Body of a 250 V relay socket, V0, 100 °C, 200,000 a year. Datum: centre of plan; z from the tallest clamp face toward the rail (mm).

Clamp screws at x ±3.175, ±9.525: (y, face z) -17.2, 0; -25.6, 18.5; -34, 37. Coil pair: x ±9.525, y 34, z 32. Wires enter from the ends. Cages 4.8 square, each with an apron 3 wide that reaches 2.9 from the screw's axis on the wire side. Screw flange 4.7, 3.8 below the face, must stay captive; crown 3.9. Tongues 2.8 wide, 12.9 below.

Relay seat z 32: blades 2.6x0.5x6.4 at x ±2.2, ±6.6, y -5.7, -1.6, 4.7; coil x ±6.6, y 11.05; module pins y 22, keyway 7.6x3. Clip pegs 1.8, y 10.3, z 33.8.

Strip layers: z 39.6, 45, 49.9; the 1.2 spacer plates between them cross from pole to pole at y -20.05 to -14.45. Cover seats at z 55.5, snaps at y -30.5, -9.8, 31. Rail: y -11.6 to 23.8, beyond z 57.5. Latch lugs stop at x ±7.8, y 38.2. M3 panel screws: x ±11.7, y 1.

Everything loads from the rail side, so I core the body from there and let slides form the two sides. Glass-filled V0 nylon, injection moulded, stands the heat of the clamps.

Each clamp gets a pocket 4.85 mm square at its bottom, which guides the cage and stops it turning. The 0.5° draft widens it toward the mouth and leads the screw in. At the bottom a closed rim of 4.1 mm lets the 3.9 crown through but keeps the 4.7 flange in. The side walls are 1.55 mm at the pockets' bottoms and thin to about 1.0 at the rail face.

The deck is 1.2 mm thick, with chamfered slots of 2.9 x 1 mm that steer the blades. Fins 1.1 mm thick at the root stand between the poles in the strip room, and crests 1.6 mm high between the outer clamps. Both lengthen the surface path.

Two U-shaped bosses with 3.4 mm slots take the panel screws. Two posts, 3 mm wide, stop the latch.

CAD program (FreeCAD, mm):

```python
"""Housing."""

from math import copysign, radians, tan

import FreeCAD as App
import Part
from FreeCAD import Vector

WIDTH, LENGTH, HEIGHT = 27, 79, 61
SIDE, END = WIDTH / 2, LENGTH / 2
WALL, PLAY, GAP, EDGE_R = 1.2, 0.1, 0.15, 0.25  # inside corners of the mouldings are drawn sharp
DRAFT = 0.5  # on the deep moulded faces, except those that the housing's slides form
SLOPE = tan(radians(DRAFT))
SIDES = (-1, 1)
COLUMNS = (-1.5, -0.5, 0.5, 1.5)
PITCH, SETBACK, RISE = 6.35, 8.4, 18.5
PARTITIONS = (-PITCH, 0, PITCH)
DECK_Z = 32
TIERS = {"NC": (-END + 2 * SETBACK, 0, 1), "NO": (-END + SETBACK, RISE, 1),
         "Common": (-END, 2 * RISE, 1), "Coil": (END, DECK_Z, -1)}
TERMINALS = [(tier, c) for tier in TIERS for c in COLUMNS if tier != "Coil" or abs(c) > 1]
CHANNEL_W, CHANNEL_DEPTH, SILL = 4.3, 2.1, 12.9
SIDE_HOLE_D, SIDE_HOLE_IN, SIDE_HOLE_UP, HOLE_DEPTH = 1.4, 1.4, 2.6, 0.9
AXIS_IN, WELL_D = 5.5, 4.9  # the well takes a size 1 driver of 4.5
RIM_D, RIM_LAND = 4.1, 0.5  # closed rim over the flange of the screw's head
POCKET, POCKET_UP = 4.85, 2.35  # guides the cage and the screw's head
SHAFT_W, SHAFT_FROM, SHAFT_TO = 3.6, 1.8, 9.2  # for the strip and the cage's apron
BLADE_PITCH = 4.4
FIRST_ROW = -5.7
ROWS = {tier: FIRST_ROW + d for tier, d in zip(TIERS, (0, 4.1, 10.4, 16.75))}
MODULE_Y, MODULE_KEY = 22, (7.6, 3)  # bay for a protection module
BLADES = [(c * BLADE_PITCH, ROWS[tier]) for tier, c in TERMINALS]
MODULE_PINS = [(x, MODULE_Y) for x, _ in BLADES[-2:]]
SLOT, SLOT_LEAD, CELL = (2.9, 1), 0.3, 3.15
FLOOR_Z, ROOM_END = 43.8, 30.2  # room for the strips
CORING_X, CORING_Z, CELL_WALL = 8.4, 40.5, 1
FIN_W = PITCH - POCKET - 2 * (FLOOR_Z - RISE - POCKET_UP) * SLOPE  # the middle tier's partitions run on as fins
FIN_FROM, FIN_TO, FIN_TOP = -14.3, ROWS["Common"] + 2.2, 52.4
PARTITION_TO, STUB_L, STUB_TOP, CREST_H = -20.2, 1, 40.8, 1.6
SEAT_Z = 3 * RISE
INNER = 1.5 * PITCH + POCKET / 2 + (HEIGHT - POCKET_UP) * SLOPE
TOWER_BACK, STEP_Z, COIL_STEP_Z, FRONT_WALL = -12.3, 34.6, 39.5, 1
DECK_SIDE, NOTCH_FROM, NOTCH_TO, NOTCH_Z = 11, -11.1, 16.5, 39
LIP_W, LIP_H = 1.2, 0.4
PEG_Y, PEG_Z, PEG_D, PEG_L = 10.3, 33.8, 1.8, 2.3
DECK_HOLES, DECK_HOLE_D = [(7.9, 34), (7.9, 37)], 1.2
BOSS_X, BOSS_Y, BOSS_D = 11.7, 1, 5.4
BOLT_D, BOLT_HEAD_D, BOLT_SEAT_Z = 3.4, 5.8, 42  # for M3 panel screws
SNAPS, SNAP_W, SNAP_H = [(-30.5, 59.1), (-9.8, 55.7), (31, 59.1)], 4, 2.4
RAMP_LAND, RAMP_ANGLE = 0.3, 55
RAIL_Z = 57.5
RAIL_FROM = -11.6
RAIL_SEAT = 35.4
RECESS_TO = RAIL_FROM + RAIL_SEAT
BARB_W = 3.2
WING_W = 16.8
STOP_Y = 38.2
STOP_W = 3
RISER_IN = 8.65
JOG_ANGLE = 45  # at which a strip moves from terminal pitch to blade pitch
JOG_Y = {tier: -12.35 if way > 0 else 28.2 for tier, (_, _, way) in TIERS.items()}
RUN_Z = {"NC": 39.6, "NO": FLOOR_Z + WALL, "Common": 2 * RISE + SILL, "Coil": 2 * RISE + SILL}


def polygon(*points):
    """Face with straight edges."""
    return Part.Face(Part.makePolygon([*points, points[0]]))


def arched(first, crown, last, *rest):
    """Face with an arc, closed by straight edges through the other points."""
    arc = Part.Arc(first, crown, last).toShape()
    return Part.Face(Part.Wire([arc] + Part.makePolygon([last, *rest, first]).Edges))


def mirrored(shapes):
    return [shape.mirror(Vector(0, 0, 0), Vector(1, 0, 0)) for shape in shapes]


def drafted(plan, start, end, draft=DRAFT):
    """Prisms of a plan's counterclockwise outlines, which narrow from z = start to z = end."""
    inset = abs(end - start) * tan(radians(draft))
    prisms = []
    for outline in plan:
        wide = [Vector(x, y, start) for x, y in outline]
        narrow = []
        for before, point, after in zip(wide[-1:] + wide[:-1], wide, wide[1:] + wide[:1]):
            a, b = (point - before).normalize(), (after - point).normalize()
            a, b = Vector(-a.y, a.x, 0), Vector(-b.y, b.x, 0)  # inward normals of the two edges
            narrow.append(point + (a + b) * (inset / (1 + a.dot(b))) + Vector(0, 0, end - start))
        faces = [polygon(*wide), polygon(*narrow)]
        faces += [polygon(wide[i - 1], wide[i], narrow[i], narrow[i - 1]) for i in range(len(wide))]
        prisms.append(Part.makeSolid(Part.makeShell(faces)))
    return prisms


def spans(width, y0, y1, xs=(0,)):
    """Outlines of rectangles from y0 to y1, one at each x."""
    return [[(x - width / 2, y0), (x + width / 2, y0), (x + width / 2, y1), (x - width / 2, y1)] for x in xs]


def pair(x):
    return -x, x


def screw_axis(tier, column):
    """Where a terminal's screw axis meets the screw face."""
    end, top, way = TIERS[tier]
    return Vector(column * PITCH, end + way * AXIS_IN, top)


def terminal_place(tier, column):
    """A terminal's own frame: on its screw's axis, with the wire entering along +y."""
    return App.Placement(screw_axis(tier, column), App.Rotation(Vector(0, 0, 1), 90 - 90 * TIERS[tier][2]))


def lane(tier, column, width, y0, y1):
    """Plan of a strip, groove or rib that moves from terminal pitch to blade pitch."""
    x0, x1, y, way = column * PITCH, column * BLADE_PITCH, JOG_Y[tier], TIERS[tier][2]
    run, mitre = way * abs(x0 - x1) / tan(radians(JOG_ANGLE)), way * copysign(tan(radians(JOG_ANGLE) / 2), column)
    right, left = ([(x0 + d, y0), (x0 + d, y + d * mitre), (x1 + d, y + run + d * mitre), (x1 + d, y1)]
                   for d in (way * width / 2, -way * width / 2))
    return right + left[::-1]


def fins():
    """Plan of the housing's fins between the four poles; the spacers pass between their two lengths."""
    return (spans(FIN_W, -ROOM_END - GAP, PARTITION_TO, PARTITIONS)
            + spans(FIN_W, FIN_FROM, FIN_TO)
            + [lane("NC", column, FIN_W, FIN_FROM, FIN_TO) for column in SIDES])


def terminal_room(height, back):
    """Pocket down which screw and cage are loaded, and the narrower shaft that crosses it."""
    sill = SILL - 2 * PLAY
    size = POCKET + 2 * (height - POCKET_UP) * SLOPE
    lean = (height - sill) * SLOPE
    return (drafted(spans(size, -size / 2, size / 2), height, POCKET_UP)
            + drafted(spans(SHAFT_W + 2 * lean, SHAFT_FROM - lean - AXIS_IN, back + lean - AXIS_IN), height, sill))


def housing_inside():
    """All that is hollowed out of the housing from the rail face."""
    # seat of the cover, rail recess and room for the strips
    seat = drafted(spans(2 * INNER, FRONT_WALL - END, END + WALL), HEIGHT, SEAT_Z)[0]
    room = drafted(spans(2 * INNER, -ROOM_END, ROOM_END), HEIGHT, FLOOR_Z)[0]
    lean = (HEIGHT - RAIL_Z) * SLOPE
    recess = polygon(Vector(-SIDE, RAIL_FROM, RAIL_Z), Vector(-SIDE, RECESS_TO, RAIL_Z),
                     Vector(-SIDE, RECESS_TO + lean, HEIGHT),
                     Vector(-SIDE, RAIL_FROM - lean, HEIGHT)).extrude(Vector(WIDTH, 0, 0))
    # the two U-shaped bosses stay standing
    r, foot = BOSS_D / 2, BOSS_D / 2 + (HEIGHT - FLOOR_Z) * SLOPE
    centre = Vector(BOSS_X, BOSS_Y, FLOOR_Z)
    nose = polygon(centre, Vector(BOSS_X, BOSS_Y + foot, FLOOR_Z), Vector(BOSS_X, BOSS_Y + r, HEIGHT),
                   Vector(BOSS_X, BOSS_Y, HEIGHT)).revolve(centre, Vector(0, 0, 1), 180)
    root = polygon(Vector(BOSS_X, BOSS_Y - foot, FLOOR_Z), Vector(BOSS_X, BOSS_Y + foot, FLOOR_Z),
                   Vector(BOSS_X, BOSS_Y + r, HEIGHT),
                   Vector(BOSS_X, BOSS_Y - r, HEIGHT)).extrude(Vector(BOSS_D, 0, 0))
    standing = [nose, root] + mirrored([nose, root])
    # so does the wall that backs the latch's track, with the two stops that end its stroke
    standing.append(Part.makeBox(WING_W, END - PLAY - STOP_Y, RAIL_Z - WALL - GAP - SEAT_Z,
                                 Vector(-WING_W / 2, STOP_Y, SEAT_Z)))
    for x in pair((WING_W - STOP_W) / 2):
        standing.append(Part.makeBox(STOP_W, END - PLAY - STOP_Y, RAIL_Z - PLAY - SEAT_Z,
                                     Vector(x - STOP_W / 2, STOP_Y, SEAT_Z)))
    # so do the fins between the poles, and crests between the outer cages that enter the cover
    standing += drafted(fins(), FLOOR_Z, FIN_TOP)
    for x in PARTITIONS:
        standing.append(Part.makeBox(CELL_WALL, END - ROOM_END, CREST_H, Vector(x - CELL_WALL / 2, -END, SEAT_Z)))
    inside = [seat.multiFuse([room, recess]).cut(standing)]
    # lead-ins for the cover's barbs
    for y, z in SNAPS:
        rim = HEIGHT if z > RAIL_Z else RAIL_Z
        y0, wide = y - BARB_W / 2 - PLAY, SIDE - RAMP_LAND
        narrow = wide - WALL / tan(radians(RAMP_ANGLE))
        inside.append(polygon(Vector(-wide, y0, rim), Vector(wide, y0, rim), Vector(narrow, y0, rim - WALL),
                              Vector(-narrow, y0, rim - WALL)).extrude(Vector(0, BARB_W + 2 * PLAY, 0)))
    # terminals
    for tier, column in TERMINALS:
        mouth = FLOOR_Z if tier in ("NC", "NO") else SEAT_Z
        place = terminal_place(tier, column).toMatrix()
        prisms = terminal_room(mouth - TIERS[tier][1], SHAFT_TO if tier == "NC" else SHAFT_TO + WALL)
        inside += [prism.transformed(place) for prism in prisms]
    # the tallest tier's partitions end where draft has thinned them to 0.96; a stub goes on between the strips
    y, half = screw_axis("NC", 0).y, POCKET / 2 + (FLOOR_Z - POCKET_UP) * SLOPE
    for stub, top in ((STUB_L, DECK_Z + WALL), (0, STUB_TOP)):
        inside += drafted(spans(3 * PITCH, y - half, y + half - stub), FLOOR_Z, top)
    # coring between the coil terminals
    for back, bottom in ((END - CHANNEL_DEPTH, DECK_Z), (END - 3 * PLAY, COIL_STEP_Z)):
        inside += drafted(spans(2 * PITCH - WALL, ROOM_END + WALL, back - WALL), SEAT_Z, bottom + WALL)
    # contact cells and coring of the deck
    edge = CELL / 2 + CELL_WALL
    bay = drafted(spans(2 * (DECK_SIDE - WALL), ROWS["Coil"] + edge, MODULE_Y)
                  + spans(2 * INNER - WALL / 2, NOTCH_TO + WALL, ROOM_END - 2 * GAP), FLOOR_Z, DECK_Z + WALL)
    walls = drafted(spans(3 * BLADE_PITCH + 2 * edge, MODULE_Y - edge, MODULE_Y + edge)
                    + spans(CELL_WALL, MODULE_Y, ROOM_END), FLOOR_Z, DECK_Z + WALL, -DRAFT)
    inside.append(bay[0].fuse(bay[1]).cut(walls))
    plan = spans(3 * BLADE_PITCH - 2 * edge, ROWS["Common"] + edge, NOTCH_TO)  # runs into the bay
    plan += spans(CELL, TOWER_BACK, FIRST_ROW - edge, pair(BLADE_PITCH / 2) + pair(CORING_X))
    plan += spans(CELL, ROWS["Coil"] - CELL / 2, MODULE_Y + CELL / 2, [x for x, _ in MODULE_PINS])
    for x, y in BLADES[:-2]:
        plan += spans(CELL, y - CELL / 2, y + CELL / 2, [x])
    inside += drafted(plan, FLOOR_Z, DECK_Z + WALL)
    # coring along the side walls
    x0, x1 = 1.5 * BLADE_PITCH + edge, INNER - WALL / 4
    half = BOLT_HEAD_D / 2 + WALL
    for y0, y1 in ((TOWER_BACK, BOSS_Y - half), (BOSS_Y + half, MODULE_Y)):
        inside += drafted(spans(x1 - x0, y0, y1, pair((x0 + x1) / 2)), FLOOR_Z, CORING_Z)
    # grooves for the first layer of strips and the laps of their contacts
    plan = [lane("NC", column, CELL, TIERS["NC"][0] + RISER_IN, FIRST_ROW) for column in COLUMNS]
    inside += drafted(plan, FLOOR_Z, RUN_Z["NC"] - GAP)
    return inside


def housing_side():
    """All that is sunk into the housing's +x side."""
    # notch beside the deck
    outline = [(TOWER_BACK, DECK_Z), (NOTCH_TO, DECK_Z), (NOTCH_TO, NOTCH_Z), (NOTCH_FROM, NOTCH_Z),
               (NOTCH_FROM, STEP_Z), (TOWER_BACK, STEP_Z)]
    side = [polygon(*[Vector(DECK_SIDE, y, z) for y, z in outline]).extrude(Vector(SIDE - DECK_SIDE, 0, 0))]
    # slot and head room for a panel screw
    for d, top in ((BOLT_D, HEIGHT), (BOLT_HEAD_D, BOLT_SEAT_Z)):
        slot = arched(Vector(BOSS_X, BOSS_Y + d / 2, DECK_Z), Vector(BOSS_X - d / 2, BOSS_Y, DECK_Z),
                      Vector(BOSS_X, BOSS_Y - d / 2, DECK_Z), Vector(SIDE, BOSS_Y - d / 2, DECK_Z),
                      Vector(SIDE, BOSS_Y + d / 2, DECK_Z))
        side.append(slot.extrude(Vector(0, 0, top - DECK_Z)))
    # snap windows; their sills rise inward at 45 degrees, which lengthens the way from the outer cages
    for y, top in SNAPS:
        y0 = y - SNAP_W / 2
        side.append(polygon(Vector(SIDE, y0, top - SNAP_H), Vector(SIDE, y0, top), Vector(SIDE - WALL, y0, top),
                            Vector(SIDE - WALL, y0, top - SNAP_H + WALL)).extrude(Vector(0, SNAP_W, 0)))
    # blind holes at the tiers' corners and in the deck's side
    for end, top, way in TIERS.values():
        z = (top if way > 0 else COIL_STEP_Z) + SIDE_HOLE_UP
        side.append(Part.makeCylinder(SIDE_HOLE_D / 2, HOLE_DEPTH,
                                      Vector(SIDE - HOLE_DEPTH, end + way * SIDE_HOLE_IN, z), Vector(1, 0, 0)))
    for y, z in DECK_HOLES:
        side.append(Part.makeCylinder(DECK_HOLE_D / 2, HOLE_DEPTH, Vector(DECK_SIDE - HOLE_DEPTH, y, z),
                                      Vector(1, 0, 0)))
    return side


# stepped body
outline, z = [], HEIGHT
for tier in ("Common", "NO", "NC"):
    end, top, _ = TIERS[tier]
    outline += [(end, z), (end + (z - top) * SLOPE, top)]
    z = top
back = END - CHANNEL_DEPTH
outline += [(TOWER_BACK - DECK_Z * SLOPE, 0), (TOWER_BACK, DECK_Z), (back, DECK_Z),
            (back + (COIL_STEP_Z - DECK_Z) * SLOPE, COIL_STEP_Z),
            (END - (HEIGHT - COIL_STEP_Z) * SLOPE, COIL_STEP_Z), (END, HEIGHT)]
housing = polygon(*[Vector(-SIDE, y, z) for y, z in outline]).extrude(Vector(WIDTH, 0, 0))

# wire channels; each opens into its terminal's shaft as a window
channels = []
for tier, (end, top, _) in TIERS.items():
    xs = [c * PITCH for t, c in TERMINALS if t == tier]
    channels += drafted(spans(CHANNEL_W, end - CHANNEL_DEPTH, end + CHANNEL_DEPTH, xs), top, top + RISE)
housing = housing.cut(channels).removeSplitter()
upright = [e for e in housing.Edges if abs(e.tangentAt(e.FirstParameter).z) > 0.9]
housing = housing.makeFillet(EDGE_R, [e for e in upright if any(abs(e.CenterOfMass.y - end) < EDGE_R
                                                                for end, _, _ in TIERS.values())])

housing = housing.cut(housing_inside())
side = housing_side()
housing = housing.cut(side + mirrored(side))

# lips beside the module bay
lip = polygon(Vector(SIDE, NOTCH_TO, DECK_Z), Vector(SIDE - LIP_W, NOTCH_TO, DECK_Z),
              Vector(SIDE - LIP_W + LIP_H, NOTCH_TO, DECK_Z - LIP_H),
              Vector(SIDE, NOTCH_TO, DECK_Z - LIP_H)).extrude(Vector(0, back - NOTCH_TO, 0))

# drop-shaped pegs for a hold-down clip
r = PEG_D / 2
d = r / 2 ** 0.5
peg = arched(Vector(DECK_SIDE, PEG_Y + d, PEG_Z + d), Vector(DECK_SIDE, PEG_Y, PEG_Z - r),
             Vector(DECK_SIDE, PEG_Y - d, PEG_Z + d),
             Vector(DECK_SIDE, PEG_Y, PEG_Z + 2 * d)).extrude(Vector(PEG_L, 0, 0))
housing = housing.multiFuse([lip, peg] + mirrored([lip, peg])).removeSplitter()

# chamfered blade slots and the module's keyway
openings = []
for x, y in BLADES + MODULE_PINS:
    openings.append(Part.makeBox(SLOT[0], SLOT[1], WALL, Vector(x - SLOT[0] / 2, y - SLOT[1] / 2, DECK_Z)))
    half = SLOT[1] / 2 + SLOT_LEAD
    openings += drafted(spans(SLOT[0] + 2 * SLOT_LEAD, y - half, y + half, [x]), DECK_Z, DECK_Z + 2 * SLOT_LEAD, 45)
openings += drafted(spans(MODULE_KEY[0], MODULE_Y - MODULE_KEY[1] / 2, MODULE_Y + MODULE_KEY[1] / 2),
                    DECK_Z, FLOOR_Z - WALL)

# screw wells, which narrow to the rims that keep the screws in
funnel = (WELL_D - RIM_D) / 2
well = polygon(Vector(0, 0, 0), Vector(WELL_D / 2, 0, 0), Vector(WELL_D / 2, 0, POCKET_UP - RIM_LAND - funnel),
               Vector(RIM_D / 2, 0, POCKET_UP - RIM_LAND), Vector(RIM_D / 2, 0, POCKET_UP),
               Vector(0, 0, POCKET_UP)).revolve(Vector(0, 0, 0), Vector(0, 0, 1), 360)
openings += [well.translated(screw_axis(*terminal)) for terminal in TERMINALS]
housing = housing.cut(openings).removeSplitter()

result = housing
Part.show(result)
```
